Datum, mm: x from the module's left side, y back from its face.
- Carries the whole 600 W converter, mains to 12 V at 49 A, and plugs into the server itself.
- Socket: 1.6 card, 2 × 25 places at 2.54, slot 66.04 long centred on x 49, polarising key in the seventh place from the left. The card's end must reach y 282, 8 of it in the socket.
- Insulating film at x 4.6 and 93.4; free length y 49 to 269 except for the plug-in end.
- M3 standoffs: (9.5, 87), (88.5, 66.5), (9.5, 152), (88.5, 214), (9.5, 263), (88.5, 263).
- Heat sink screwed from below, M3: (76.5, 108), (76.5, 172). Five power devices stand against its face at x 70, centred on y 95, 116, 134, 152, 170.
- Ten more leaded parts, placed freely; leads 0.6 to 1.8.
- Mains to output: 6.4 creepage. 30,000 a year.

A separate output connector would add a joint for 49 A, so the board's own end is the plug. The socket sets the thickness at 1.6. I use FR4 with four copper layers, to share the current.

The body is 88 wide, from x 5 to 93, 0.4 inside the film on each side. Behind y 268 it narrows to a tongue 65.7 wide, 0.34 less than the socket's slot. The tongue's corners are chamfered 1.5 to lead it in. A slot 1.8 wide and 9 deep at x 33.8 takes the key, with a flared mouth.

Mains parts stand in front and the output at the rear. The two transformers that cross over have pin rows 15 and 30.5 apart, which leaves room for 8 mm without copper.

Lead holes are 0.3 larger than the leads, so that a part with many legs still drops in and solder can rise. The screw holes, for standoffs and sink alike, are 3.2.

The part in FreeCAD (millimetres):

```python
"""Main board. Filter, boost stage, half bridge, standby supply and output."""

import FreeCAD as App
import Part
from FreeCAD import Vector

WIDTH = 98
M3_CLEAR = 3.2
BOARD_X = (5, 93)
BOARD_Y = (50, 268)
BOARD_T = 1.6
EDGE_FINGERS, PIN_PITCH, EDGE_W, EDGE_END = 25, 2.54, 65.7, 282  # card edge for a socket of 2 x 25 at 2.54, its slot 66.04 long
EDGE_X, EDGE_LEAD_IN, FINGER_L = ((WIDTH - EDGE_W) / 2, (WIDTH + EDGE_W) / 2), 1.5, 9
FINGER_X = [WIDTH / 2 + PIN_PITCH * (k - (EDGE_FINGERS - 1) / 2) for k in range(EDGE_FINGERS)]
EDGE_KEY, EDGE_KEY_W = 6, 1.8  # the socket has a polarising key in place of its seventh pair of contacts
BOARD_SCREWS = [(9.5, 87), (88.5, 66.5), (9.5, 152), (88.5, 214), (9.5, 263), (88.5, 263)]
CARD_X = 7.5
CARD_Y = 118
CARD_PINS = 12
SINK_X = 70
FOOT_X = 6.5
SINK_FEET = [(SINK_X + FOOT_X, y) for y in (108, 172)]
DEVICE_Y = (95, 116, 134, 152, 170)
PAD_T = 0.3
DEVICE_X = SINK_X - PAD_T - 2.7
LEAD_PLAY = 0.3
TO247_PINS = [(0, 5.45), (0, 0), (0, -5.45)]
PARTS = {
    "D1": ((SINK_X - PAD_T - 2.3, DEVICE_Y[0]), 1.2, [(0, 5.08 * (1.5 - k)) for k in range(4)]),
    "D2": ((DEVICE_X, DEVICE_Y[2]), 1.3, TO247_PINS[::2]),
    **{f"Q{k}": ((DEVICE_X, DEVICE_Y[n]), 1.3, TO247_PINS) for k, n in ((1, 1), (2, 3), (3, 4))},
    **{f"L{k}": ((x, 66.5), 1, [(-5, -7.5), (5, -7.5), (5, 7.5), (-5, 7.5)]) for k, x in ((1, 42), (2, 75))},
    "L3": ((52.5, 120), 1.2, [(-5, 0), (5, 0)]),
    "L4": ((55, 171.5), 1, [(0, -5), (0, 5)]),
    "T1": ((67.5, 200), 1.8, [(0, -15.25), (-11.5, -15.25), *[(4.5 * k, 15.25) for k in range(-3, 4)]]),
    "T2": ((16, 200), 0.8, [(7.5, -7.5), (2.5, -7.5), (-2.5, -7.5), (-7.5, -7.5), (-2.5, 7.5), (2.5, 7.5)]),
    "T3": ((52.5, 154), 0.6, [(-4, -1.5), (-4, 1.5), (4, -2.5), (4, -5), (4, 5), (4, 2.5)]),
    "C1": ((26, 143), 1.2, [(5, 0), (-5, 0)]),
    "D11": ((9.5, 252), 0.6, [(0, -1), (0, 1)]),
    "J2": ((CARD_X + BOARD_T + PIN_PITCH / 2, CARD_Y), 0.8, [(0, PIN_PITCH * (k - (CARD_PINS - 1) / 2)) for k in range(CARD_PINS)]),
}


def prism(points):
    corners = [Vector(x, y, 0) for x, y in points]
    return Part.Face(Part.makePolygon(corners + corners[:1])).extrude(Vector(0, 0, BOARD_T))


def upright_edges(shape, at_end):
    return [
        e for e in shape.Edges
        if e.BoundBox.ZLength > BOARD_T / 2 and (e.CenterOfMass.y > EDGE_END - 0.01) == at_end
    ]


def board_blank():
    (left, right), (front, back), (near, far) = BOARD_X, BOARD_Y, EDGE_X
    blank = prism([(left, front), (right, front), (right, back), (far, back), (far, EDGE_END), (near, EDGE_END), (near, back), (left, back)])
    blank = blank.makeFillet(1, upright_edges(blank, False))
    blank = blank.makeChamfer(EDGE_LEAD_IN, upright_edges(blank, True))

    key, r = FINGER_X[EDGE_KEY], EDGE_KEY_W / 2
    slot_y = EDGE_END - FINGER_L + r
    blank = blank.cut(Part.makeCylinder(r, BOARD_T, Vector(key, slot_y, 0)))
    blank = blank.cut(Part.makeBox(EDGE_KEY_W, FINGER_L, BOARD_T, Vector(key - r, slot_y, 0)))
    return blank.cut(prism([
        (key + EDGE_LEAD_IN, EDGE_END),
        (key, EDGE_END + EDGE_LEAD_IN),
        (key - EDGE_LEAD_IN, EDGE_END),
        (key, EDGE_END - EDGE_LEAD_IN),
    ]))


holes = [Part.makeCylinder(M3_CLEAR / 2, BOARD_T, Vector(x, y, 0)) for x, y in BOARD_SCREWS + SINK_FEET]
for (x, y), lead, pins in PARTS.values():
    for dx, dy in pins:
        holes.append(Part.makeCylinder((lead + LEAD_PLAY) / 2, BOARD_T, Vector(x + dx, y + dy, 0)))

board = board_blank().cut(holes)

result = board
Part.show(result)
```
